- Covers the air inlet at the foot of a fireplace and tips forward 90° to show the controls. 1,200 a year.
- Datum: centre line, faceplate's back (y = 0, rearward positive), casing's underside. Millimetres.
- Opening in the 3 mm faceplate: x = ±490, z = 33 to 184.
- Pivots: M8 screws through fixed cheeks at x = ±490, on the axis y = 10, z = 46, with a 1.6 washer on each side. A disc spring under each screw's lock nut, inside the grille, gives the friction that holds it shut.
- Stops behind: fixed tabs, front face y = 48, x = 470 to 490, z = 38 to 178.
- Tipped, it should lie on the opening's lower edge.
- Two stiffening ribs, 904 × 18 × 2, get welded behind it at z = 46 and 106.
- Air: 0.083 m³/s of room air.

A tray of 2 mm DC01, laser-cut and folded, gives a flat front and two side plates for the pivots. The front is flush with the faceplate. It is 976.8 mm wide, which leaves just the washers at the ends.

The pivot lies 13 mm behind the front face and 13 mm above the opening's edge. At 90° the face therefore lands flat on that edge. Shut, the side plates reach back to y = 48 and meet the tabs. Their lower rear corners are cut off by 22 mm; square ones would swing back 1 mm and jam on the tabs.

Two slots, 890 mm wide and 37 and 26 mm high, pass the air at 0.083/0.056 = 1.5 m/s. The bands left are 26 to 28 mm high, and the lower two give the ribs their seat. The top edge is folded back 26 mm and stiffens the third. A shallow scored line runs along that band.

CAD program (FreeCAD, mm):

```python
"""Lower grille."""

import math

import FreeCAD as App
import Part
from FreeCAD import Vector

SHEET = 2
PLATE = 3
OPENING = 490
LOWER_GRILLE, LOWER_SLOTS, LOWER_SLOT_W = (37, 181), ((64, 101), (127, 153)), 890
SCORE_Z, SCORE_L = 167, 910
LOWER_PIVOT = (10, 46)
GRILLE_HOLE = 8.3
RAIL = 26  # depth of the folded top edge
CHEEK_D = 50
WASHER = 1.6


def flange(corner, inward, run, leg, t):
    """A square flange of bent sheet, its outer corner line along run and its leg along y."""

    def at(u, v):
        return corner + inward * u + Vector(0, v, 0)

    def line(a, b):
        return Part.LineSegment(at(*a), at(*b)).toShape()

    def bend(a, r, b):
        m = 2 * t - r * math.sqrt(0.5)
        return Part.Arc(at(*a), at(m, m), at(*b)).toShape()

    profile = Part.Wire(
        [
            line((0, leg), (0, 2 * t)),
            bend((0, 2 * t), 2 * t, (2 * t, 0)),
            line((2 * t, 0), (3 * t, 0)),
            line((3 * t, 0), (3 * t, t)),
            line((3 * t, t), (2 * t, t)),
            bend((2 * t, t), t, (t, 2 * t)),
            line((t, 2 * t), (t, leg)),
            line((t, leg), (0, leg)),
        ]
    )
    return Part.Face(profile).extrude(run)


def window(width, low, high):
    """A centred rectangle between two heights, as thick as the front sheet."""
    return Part.makeBox(width, SHEET, high - low, Vector(-width / 2, -PLATE, low))


GRILLE_HALF = OPENING - WASHER

(low, high), x, y = LOWER_GRILLE, GRILLE_HALF, -PLATE
leg, top = CHEEK_D - SHEET - y, high - 3 * SHEET

grille = window(2 * x - 4 * SHEET, low, high - 2 * SHEET)
for slot in LOWER_SLOTS:
    grille = grille.cut(window(LOWER_SLOT_W, *slot))

rail = flange(
    Vector(6 - x, y, high),
    Vector(0, 0, -1),
    Vector(2 * (x - 6), 0, 0),
    RAIL,
    SHEET,
)
cheek = flange(
    Vector(x, y, top),
    Vector(-1, 0, 0),
    Vector(0, 0, low - top),
    leg,
    SHEET,
)
corner_edges = [
    e
    for e in cheek.Edges
    if all(abs(v.Y - y - leg) < 0.001 and abs(v.Z - low) < 0.001 for v in e.Vertexes)
]
cheek = cheek.makeChamfer(22, corner_edges)

pivots = Part.makeCylinder(
    GRILLE_HOLE / 2, 2 * OPENING, Vector(-OPENING, *LOWER_PIVOT), Vector(1, 0, 0)
)
score = Part.makeBox(
    SCORE_L, 0.6, 0.3, Vector(-SCORE_L / 2, y - 0.3, SCORE_Z - 0.15)
)

result = (
    grille.fuse(rail)
    .fuse(cheek)
    .fuse(cheek.mirror(Vector(0, 0, 0), Vector(1, 0, 0)))
    .cut(pivots)
    .cut(score)
    .removeSplitter()
)
Part.show(result)
```
